The shaft of a stepper motor carries its rotor and a pinion, 100,000 times a year. Count from the rear face of the rear bearing. Two bearings, 8 mm bore and 7 mm wide, sit at 0 to 7 and 41.6 to 48.6 mm. Between them, at 9.3 to 39.3 mm, two packs of steel sheets with 8.2 mm bores must be gripped, with a ring magnet of 8.5 mm bore between them; its flux must not short through the shaft. Spacers of 8.4 mm bore fill the gaps to the bearings. A pinion with a 7.965 mm bore is pressed on from 66.8 to 76.8 mm and loads the shaft with 120 N at its middle and 0.9 N m. The rotor is ground to a 0.08 mm air gap on this shaft, and the rear end may stand out 4 mm.

Flux rules out ordinary steel, so the shaft is austenitic stainless 303, turned from bar and ground between centres. The 60° centres stay in both ends, because the rotor is ground on them too.

The diameters step so that the sheets and the front bearing slide freely to their seats. The middle collar, 8.3 mm over its knurl, grips the 8.2 mm sheets yet passes through magnet and spacers. The bearing journals are 8.005 mm. In front of them the shaft drops to 7.99 mm, so the front bearing slides on easily, and the pinion still has 0.025 mm of interference. Tapers of 0.6 mm lead from step to step.

The pinion's middle overhangs the front bearing's centre by 26.7 mm. Bending is 120 × 26.7 / 50.3 = 64 MPa, low for this steel. The shaft is 78.5 mm long and ends flush with the pinion. A fine score line runs round it behind the pinion.

The model, in CadQuery:

```python
"""Shaft. Its rear end is at z = 0, 1.7 mm behind the rear face of the rear bearing.
Names ending in _Z count from the motor's rear face, 2.5 mm behind the shaft's rear end."""

from math import radians, tan
import cadquery as cq

SHEET_T = 0.5
REAR_H = 11.5
CORE_SHEETS = 26
MAGNET_T = 4
CORE_L = CORE_SHEETS * SHEET_T
ROTOR_L = 2 * CORE_L + MAGNET_T
ROTOR_Z = REAR_H + 2  # where the sheets begin
BEARING_W = 7
SPACER_L = 2.3
FRONT_BEARING_Z = ROTOR_Z + ROTOR_L + SPACER_L
SHAFT_D = 8
PINION_Z = 71
PINION_W = 10
JOURNAL_D, EXTENSION_D = SHAFT_D + 0.005, SHAFT_D - 0.01  # k5 in the bearings; the front one slides up to its seat
SHAFT_Z, SHAFT_CHAMFER, CENTRE_DEPTH = 2.5, 0.4, 2
KNURL_D = 8.3
COLLAR_L = 1.5
LEAD_L = 0.6
SCORE_Z, SCORE_DEPTH = 69.2, 0.15
SCORE_W = 0.5  # the line behind the pinion is as wide as the narrowest grooving tool
SHAFT_L = PINION_Z + PINION_W - SHAFT_Z
COLLAR_FROM, COLLAR_TO = ROTOR_Z - SHAFT_Z - COLLAR_L, ROTOR_Z - SHAFT_Z + ROTOR_L + COLLAR_L
JOURNAL_TO = FRONT_BEARING_Z + BEARING_W - SHAFT_Z


def shaft_profile():
    """Radius and height: rear journal, knurled collar, front journal, extension."""
    return [(JOURNAL_D / 2 - SHAFT_CHAMFER, 0), (JOURNAL_D / 2, SHAFT_CHAMFER),
            (JOURNAL_D / 2, COLLAR_FROM - LEAD_L), (KNURL_D / 2, COLLAR_FROM), (KNURL_D / 2, COLLAR_TO),
            (JOURNAL_D / 2, COLLAR_TO + LEAD_L), (JOURNAL_D / 2, JOURNAL_TO), (EXTENSION_D / 2, JOURNAL_TO + LEAD_L),
            (EXTENSION_D / 2, SHAFT_L - SHAFT_CHAMFER), (EXTENSION_D / 2 - SHAFT_CHAMFER, SHAFT_L)]


centre_r = CENTRE_DEPTH * tan(radians(30))
shaft = (
    cq.Workplane("XZ")
    .polyline([(0, CENTRE_DEPTH), (centre_r, 0), *shaft_profile(), (centre_r, SHAFT_L), (0, SHAFT_L - CENTRE_DEPTH)])
    .close()
    .revolve(360, (0, 0, 0), (0, 1, 0))
)
score = (
    cq.Workplane("XY", origin=(0, 0, SCORE_Z - SHAFT_Z - SCORE_W / 2))
    .circle(EXTENSION_D / 2 + SCORE_DEPTH)
    .circle(EXTENSION_D / 2 - SCORE_DEPTH)
    .extrude(SCORE_W)
)

result = shaft.cut(score)
```
